A toy spider's wheel nods its jaw through a beam, and this part joins beam to jaw.

Linkage, from the wheel's axis:
- Crank pin at 12 mm radius; jaw pivot 48 mm ahead and 24 mm up; the jaw's driven hole 17.0 mm from its pivot.
- The beam's end holes are 48 mm apart, too short for the crank to pass. The part must make up the length, with at least 2 mm to spare at full stretch.

Neighbours:
- Beam and jaw are 6 mm thick, with faces 12.2 mm apart. Bores are 6.4 mm, with a recess 7.8 mm wide and 2 mm deep at each face.
- The part is fast in the beam and turns in the jaw.
- Between its first two holes, 12 mm apart, the beam has a pocket 2.2 mm deep, 2.3 mm long at its narrowest and 9.3 mm wide.

Load: 20 N along the beam if the jaw jams. A child fits it by hand. 200,000 a year.

The crank needs 12 + 53.7 = 65.7 mm, and beam plus jaw give 65.0. Setting the two pegs 3.8 mm out of line raises that to 68.8 mm, 3.1 mm to spare.

A 12 mm cube fills the gap with 0.2 mm of play. One peg stands 1.3 mm behind its middle and the other 2.5 mm ahead. With the whole 3.8 mm on one side, a 3.1 mm radius would overhang the cube's edge.

If the block could turn in the beam, it would fold when the beam pushes, and the jaw would follow loosely. A key, 9 × 1.9 mm and 1.5 mm high, sits in the beam's pocket behind the cube, on a 0.9 mm foot.

The beam's peg is 6.45 mm and grips; the jaw's is 6.2 mm and runs. Both bear on stiff pads, joined by a cross web in line with the pull, while two separate fingers carry the snap lips. The cube also has the kit's pin holes and a window that hollows it.

It is injection moulded in acetal, with four slides. Just above 20 N it is estimated to unsnap, unharmed.

CAD program (CadQuery, mm):

```python
"""Pivot block. Peg and key at +z are fast in the beam, and the peg at -z turns in the jaw. The origin is the middle of the cube, and y points forward: the beam pulls in line with the pegs' cross webs, and puts no torque on the key."""

import cadquery as cq
from math import radians, tan

PITCH = 12
THICK = 6
BORE_D = 6.4
RECESS_D = 7.8
RECESS_DEPTH = 2
LEAD_IN = 0.2
DRAFT = 0.5
POCKET_R = 0.4
BEAM_PEG = 1.3  # behind the middle of the pivot block
JAW_PEG = 2.5  # ahead of it; pegs in line would pass the stretch only by bending
KEY_LENGTH = 9  # between the beam's rims
KEY_WIDTH = 1.9  # between its first two rings
KEY_HEIGHT = 1.5
KEY_FOOT = 0.9  # carries the key behind the cube
RUN_D = 6.2  # turns in the pin hole
GRIP_D = 6.45  # takes up the play in the pin hole; the lips do the holding
END_PLAY = 0.3  # of running pins
GAP = END_PLAY / 3
HOLLOW_D = 4.5
LIP_D = 7
LIP_LAND = 0.2
LIP_ARC = 56
PIN_FLANK = 65  # degrees from the axis, on the side that catches; steep, as the beam's pull also pries at the pegs
TIP_CHAMFER = 0.3
TIP_BACK = 0.1
FINGER_WIDTH = 2.6
FINGER_SLOT = 0.8
FINGER_ROOT_R = 0.3
CROSS_WEB = 1.2
PEG_FINGER = (0, 1.05)
CUBE = PITCH
CUBE_R = 0.3
WINDOW_LENGTH = 9.6
WINDOW_WIDTH = CUBE - 2 * (THICK - RECESS_DEPTH)
WINDOW_R = 0.6
CUBE_POCKET = 10
CUBE_POCKET_DEPTH = 0.5
CUBE_LEDGE_D = 7.3  # a block's recesses taper, to leave a wall between them
CUBE_RING_D = 9.6
PIVOT_PEGS = ((1, -BEAM_PEG, GRIP_D, 0), (-1, JAW_PEG, RUN_D, END_PLAY))  # face, place, shank and end play
SIDES = (-1, 1)


def pin_hole(depth, ledge_d):
    """The kit's hole from a face at z = 0 downward: a recess for lips and collars, then the bore."""
    return (
        cq.Workplane("XZ")
        .polyline([(0, 0), (0, -depth), (BORE_D / 2, -depth), (BORE_D / 2, -RECESS_DEPTH), (ledge_d / 2, -RECESS_DEPTH), (RECESS_D / 2, -LEAD_IN), (RECESS_D / 2 + LEAD_IN, 0)])
        .close()
        .revolve(360, (0, 0, 0), (0, 1, 0))
    )


def snap_end(shank_d, layers, play, flank, lip_d=LIP_D):
    """A shank along +z through so many flat pieces, with a ramped lip that catches in the last one's recess."""
    catch, tip = layers * THICK - RECESS_DEPTH + play, layers * THICK - TIP_BACK
    foot, crest = (catch + (d - BORE_D) / 2 / tan(radians(flank)) for d in (shank_d, lip_d))
    nose, root = tip - TIP_CHAMFER, shank_d / 2 - TIP_CHAMFER
    end = (
        cq.Workplane("YZ")
        .polyline([(0, 0), (shank_d / 2, 0), (shank_d / 2, nose), (root, tip), (0, tip)])
        .close()
        .revolve(360, (0, 0, 0), (0, 1, 0))
    )
    # Two narrow lips, which pass the bore when the fingers give
    lip = (
        cq.Workplane("XZ")
        .polyline([(root, foot), (shank_d / 2, foot), (lip_d / 2, crest), (lip_d / 2, crest + LIP_LAND), (shank_d / 2, nose), (root, nose)])
        .close()
        .revolve(LIP_ARC, (0, 0, 0), (0, 1, 0))
    )
    for side in SIDES:
        end = end.union(lip.rotate((0, 0, 0), (0, 0, 1), 90 - 90 * side - LIP_ARC / 2))
    return end


def hollow(mouth, bottom, diameter=HOLLOW_D):
    """The drafted core of a pin, from its mouth to its bottom along z."""
    return (
        cq.Workplane("XY", origin=(0, 0, mouth))
        .circle(diameter / 2)
        .workplane(offset=bottom - mouth)
        .circle(diameter / 2 - abs(bottom - mouth) * tan(radians(DRAFT)))
        .loft(ruled=True)
    )


def finger_core(shank_d, tip, web_end, root, thickness):
    """What is cored out of a shank to free two fingers, at +x and -x. The cross web runs along y, and above it the tip is a tube parted by the fingers' slots."""

    def outline(inset):
        """The core on the +x side of the cross web, around its finger."""
        web, finger, end = CROSS_WEB / 2 + inset, shank_d / 2 - thickness - inset, PITCH / 2 - inset
        near, far = FINGER_WIDTH / 2 + inset, FINGER_WIDTH / 2 + FINGER_SLOT - inset
        return [(web, -far), (end, -far), (end, -near), (finger, -near), (finger, near), (end, near), (end, far), (web, far)]

    return (
        cq.Workplane("XY", origin=(0, 0, tip))
        .polyline(outline(0))
        .close()
        .workplane(offset=root - tip)
        .polyline(outline((tip - root) * tan(radians(DRAFT))))
        .close()
        .loft(ruled=True)
        .edges("<Z")
        .fillet(FINGER_ROOT_R)
        .mirror("YZ", union=True)
        .union(hollow(tip, web_end))
    )


def cube():
    """A pin hole right through along y, a third at +x, and at -x the window that hollows it; the pegs will stand along z."""
    faces = [cq.Plane(origin=tuple(c * CUBE / 2 for c in way), xDir=(0, 0, 1), normal=way) for way in ((1, 0, 0), (0, 1, 0), (0, -1, 0))]
    body = cq.Workplane("XY").box(CUBE, CUBE, CUBE).edges().fillet(CUBE_R)
    window = (
        cq.Workplane("YZ", origin=(-CUBE / 2, 0, 0))
        .placeSketch(cq.Sketch().rect(WINDOW_WIDTH, WINDOW_LENGTH).vertices().fillet(WINDOW_R))
        .extrude((CUBE + WINDOW_WIDTH) / 2, taper=DRAFT)
    )
    body = body.cut(window)
    corners = (
        cq.Sketch()
        .rect(CUBE_POCKET, CUBE_POCKET)
        .circle(CUBE_RING_D / 2, mode="s")
        .parray(CUBE_RING_D / 2, 0, 360, 4)
        .rect(CUBE_POCKET / 2, CUBE_POCKET / 2, mode="s")
        .reset()
        .vertices()
        .fillet(POCKET_R / 2)
        .reset()
    )
    for face in faces:
        body = body.cut(cq.Workplane(face).placeSketch(corners).extrude(-CUBE_POCKET_DEPTH))
    for face in faces:
        body = body.cut(cube_hole().val().moved(cq.Location(face)))
    return body


def cube_hole():
    return pin_hole(THICK - RECESS_DEPTH + GAP, CUBE_LEDGE_D)


def peg_seat(side, y=0, lips=(1, 0, 0)):
    """Where a peg stands on the cube's +z or -z face, and the way that its lips look."""
    return cq.Location(cq.Plane(origin=(0, y, side * CUBE / 2), xDir=lips, normal=(0, 0, side)))


def pivot_peg_core(shank_d):
    return finger_core(shank_d, THICK, THICK - RECESS_DEPTH + END_PLAY, *PEG_FINGER)


block = cube()
for side, y, shank_d, play in PIVOT_PEGS:
    seat = peg_seat(side, y)
    block = block.union(snap_end(shank_d, 1, play, PIN_FLANK).val().moved(seat))
    block = block.cut(pivot_peg_core(shank_d).val().moved(seat))

root, face, back = CUBE_POCKET_DEPTH - CUBE / 2, CUBE / 2, -BEAM_PEG - (PITCH + KEY_WIDTH) / 2
key = (
    cq.Workplane("YZ")
    .polyline([(root, face - KEY_FOOT), (root, face), (back + KEY_WIDTH, face), (back + KEY_WIDTH, face + KEY_HEIGHT), (back, face + KEY_HEIGHT), (back, face - KEY_FOOT)])
    .close()
    .extrude(KEY_LENGTH / 2, both=True)
    .edges("|X")
    .edges(">Z")
    .chamfer(TIP_CHAMFER)
)

result = block.union(key)
```
